Our benchtop fermenter, 200 a year, needs a transparent vessel for 1.5 to 2.5 L of culture that is steamed at 121 °C, heated by radiation from below and put under 1 bar if the exhaust blocks. From its axis and underside, it rests in a soft seat of 92 mm bore and is steadied by a padded ring of 150 mm bore at 173.5 mm; the rim, at 326 mm, is closed by a nut with a 78 x 3 mm thread and must pass 64 mm mixing discs. Eight neck tubes, 24 mm long, are joined on at 45° spacing with their mouths 89 to 90.5 mm out and 285 to 290 mm up: one is 28 mm thick with a 23 mm bore and seven are 22 mm with an 18 mm bore, and two of these lean 16° for probes reaching 160 mm below the mouth, whose tips must be wet at 1.5 L, while the others lean 30°.

The necks want a wide top, but the probe tips hang 126 mm above the inside floor. A cylinder 178 mm wide inside would hold 1.5 L only 60 mm deep and leave them dry. So the vessel is narrow below, 118 mm outside, and widens from 116 mm height to about 182 mm at the shoulder. Then 1.5 L stands about 155 mm deep.

Borosilicate is clear and bears steam and uneven heat. It is shaped on a glass lathe, the necks are fused to short stubs, and the whole is annealed. That asks for even walls and round corners.

The wall is 5 mm, and 3 mm at the centre neck, whose 67 mm bore passes the discs. At 1 bar the plain hoop stress at the shoulder is 0.1 × 86 / 5 = 1.7 MPa. Bending adds to it, so the shoulder has an 18 mm radius; a pressure test must confirm it. The flat floor is stressed harder. As a clamped plate it bends to 0.75 × 0.1 × (37 / 5)² = 4.1 MPa if only the flat gives, and to 0.75 × 0.1 × (54 / 5)² = 8.7 MPa if the whole 108 mm bore does, where about 7 MPa is usually allowed for this glass. So 5 mm is not yet shown to be enough there, and the test must prove the floor too, with the heater on and behind a screen, before the vessel is released.

The 22 mm heel radius rests in the seat and leaves the 74 mm flat open to the heater.

CAD program (OpenSCAD, mm):

```openscad
// Vessel. Its underside is at z = 0; the values named _Z and the ports'
// heights count from the bench, 106 mm lower.

$fn = 96;
eps = 0.01;

GLASS = 3;
VESSEL_Z = 106;
RIM_Z = 432;
BODY_R = 59;
WAIST_Z = 222;
SHOULDER_R = 94;
SHOULDER_Z = 350;
NECK_R = 36.5;
NECK_Z = 382;
VESSEL_WALL = 5;
KNUCKLE_R = 18;
HEEL_R = 22;
PORT_TURN = -3;
PORT_PITCH = 45;
CENTRE_THREAD = [78, 3];

// the mouth's radius, height and lean
PROBE_PORT = [89, 391, 16];
PLAIN_PORT = [90.5, 393, 30];
LARGE_PORT = [89, 396, 30];

// outside radius and bore of the threaded tubes
NECK_GL25 = [11, 18];
NECK_GL32 = [14, 23];
NECK_L = 24;
NECK_ROOT = 48;
PORT_KINDS = [PROBE_PORT, LARGE_PORT, PLAIN_PORT, PLAIN_PORT,
              PROBE_PORT, PLAIN_PORT, PLAIN_PORT, PLAIN_PORT];

function xy(p) = [p[0], p[1]];
function way(p, q) = (xy(q) - xy(p)) / norm(xy(q) - xy(p));

// The arc of radius r that rounds corner p between directions a and b.
function corner(p, r, a, b) =
    let (t = atan2(cross(a, b), a * b),
         s = sign(t),
         h = atan2(a[1], a[0]),
         c = p - a * r * tan(abs(t) / 2) + s * r * [-a[1], a[0]],
         n = max(4, ceil(abs(t) * $fn / 360)))
    [for (i = [0:n]) c + s * r * [sin(h + t * i / n), -cos(h + t * i / n)]];

// An outline through [u, v] points; a third number rounds that corner.
function outline(points) = [
    for (i = [0:len(points) - 1])
        let (p = points[i])
        each len(p) == 3
            ? corner(xy(p), p[2], way(points[i - 1], p), way(p, points[i + 1]))
            : [p]
];

// The line that runs one wall to the left of a line of points.
function inset(points, wall) =
    let (n = len(points),
         ways = [for (i = [0:n - 2]) way(points[i], points[i + 1])])
    [for (i = [0:n - 1])
        let (p = points[i],
             a = ways[max(i - 1, 0)],
             b = ways[min(i, n - 2)],
             q = xy(p) + [-(a + b)[1], (a + b)[0]] * wall / (1 + a * b))
        len(p) == 3 ? [q[0], q[1], p[2] - sign(cross(a, b)) * wall] : q];

// A tube's outside where it carries a glass thread.
function threaded(r, thread, start, end) =
    let (rise = thread[0] / 2 - r)
    [[r, start - rise], [r + rise, start], [r + rise, end], [r, end + rise]];

function closed(line) = concat(line, [[0, line[len(line) - 1][1]]]);

function neck(kind) = kind == LARGE_PORT ? NECK_GL32 : NECK_GL25;

module turn(points) {
    rotate_extrude($fn = 144)
        polygon(outline(points));
}

module at_port(k) {
    kind = PORT_KINDS[k];
    rotate([0, 0, PORT_TURN + k * PORT_PITCH])
        translate([kind[0], 0, kind[1] - VESSEL_Z])
            rotate([0, kind[2], 0])
                children();
}

VESSEL_LINE = [
    [0, 0],
    [BODY_R, 0, HEEL_R],
    [BODY_R, WAIST_Z - VESSEL_Z, 40],
    [SHOULDER_R, SHOULDER_Z - VESSEL_Z, KNUCKLE_R],
    [NECK_R, NECK_Z - VESSEL_Z, 8],
    [NECK_R, RIM_Z - VESSEL_Z]
];
VESSEL_INSET = inset(VESSEL_LINE, VESSEL_WALL);
VESSEL_ROOM = concat(
    [for (i = [0:3]) VESSEL_INSET[i]],
    [[NECK_R - GLASS, NECK_Z - VESSEL_Z - 4, 11],
     [NECK_R - GLASS, RIM_Z - VESSEL_Z + eps]]
);
CENTRE_SPAN = [RIM_Z - VESSEL_Z - 20, RIM_Z - VESSEL_Z - 9.5];
VESSEL_OUTER = concat(
    [for (i = [0:4]) VESSEL_LINE[i]],
    threaded(NECK_R, CENTRE_THREAD, CENTRE_SPAN[0], CENTRE_SPAN[1]),
    [VESSEL_LINE[5]]
);

// A body turned in the flame, with arms fused on.
difference() {
    union() {
        turn(closed(VESSEL_OUTER));
        for (k = [0:len(PORT_KINDS) - 1])
            at_port(k)
                translate([0, 0, -NECK_ROOT])
                    cylinder(r = neck(PORT_KINDS[k])[0], h = NECK_ROOT - NECK_L);
    }
    for (k = [0:len(PORT_KINDS) - 1])
        at_port(k)
            translate([0, 0, -NECK_ROOT])
                cylinder(d = neck(PORT_KINDS[k])[1], h = NECK_ROOT - NECK_L + eps);
    turn(closed(VESSEL_ROOM));
}
```
